- Lets the rear ball bearing of a servo motor slide along the axis as the motor warms, without growing loose in its aluminium shield.
- z = 0 at the front face of the shield's hub, rearward positive.
- Shield: bore 67 mm, with a stop at z = 22.8.
- Bearing: 62 mm outside, 16 wide, from z = 2 to 18.
- Wave spring behind the bearing: 61.6 x 52.3, giving 120 N at a height of 2.8. It needs a seat facing forward.
- The shaft is 26 mm across behind the bearing.
- Radial load 350 N; travel about 0.2 mm.
- 20 to 110 °C, dry, inside the sealed motor.
- 3,000 a year.

A bearing straight in aluminium would gain about 0.06 mm of play by 110 °C, because the bore outgrows the steel ring. A steel liner grows with the bearing, so the play gains only about 0.02, as the press on the liner eases. I turn it from C45 tube, with seat and outside in one chucking so that they run true, and oil it.

The outside is 67.09, a press of 0.09. About 0.07 of that goes by 110 °C, so the liner is still tight. The bore is turned to 62.05. I estimate that pressing the liner in closes it by 0.03, which leaves a sliding fit of about 0.02. By 110 °C the press has lost 0.07 of its 0.09, and the bore opens again by 0.03 x 0.07 / 0.09, or about 0.02. The hot bearing then has about 0.043 of play, or 0.056 if its ring is at the low limit, 0.013 under size. That is more than a 62 H7 seat may have, 0.030 + 0.013 = 0.043, but it will do at 350 N: a 62 H8 seat, which bearing makers allow for light loads, may have 0.046 + 0.013 = 0.059.

At the rear a 2 mm lip reaches in to 52.05 and carries the spring over its full width. With the liner against its stop at 22.8, the spring stands at its 2.8 mm working height.

The model, in CadQuery:

```python
"""Bearing liner."""

import cadquery as cq

REAR_BEARING, REAR_BEARING_Z = (30, 62, 16), 266  # 6206
REAR_HUB_Z = 264
LINER_D, LINER_LIP, LINER_LEDGE, SPRING_H = 67, 2, 5, 2.8
LINER_PRESS, LINER_PLAY = 0.09, 0.05  # stays tight when hot; pressing it in closes its bore by 0.03
SPRING_Z = REAR_BEARING_Z + REAR_BEARING[2]
LINER_END = SPRING_Z + SPRING_H + LINER_LIP

r, bore, length = (LINER_D + LINER_PRESS) / 2, (REAR_BEARING[1] + LINER_PLAY) / 2, LINER_END - REAR_HUB_Z
liner = (
    cq.Workplane("XZ")
    .polyline([
        (bore + 0.5, 0),
        (r, 0),
        (r, length - 0.6),
        (r - 0.3, length),
        (bore - LINER_LEDGE, length),
        (bore - LINER_LEDGE, length - LINER_LIP),
        (bore, length - LINER_LIP),
        (bore, 0.5),
    ])
    .close()
    .revolve(360, (0, 0, 0), (0, 1, 0))
)

result = liner
```
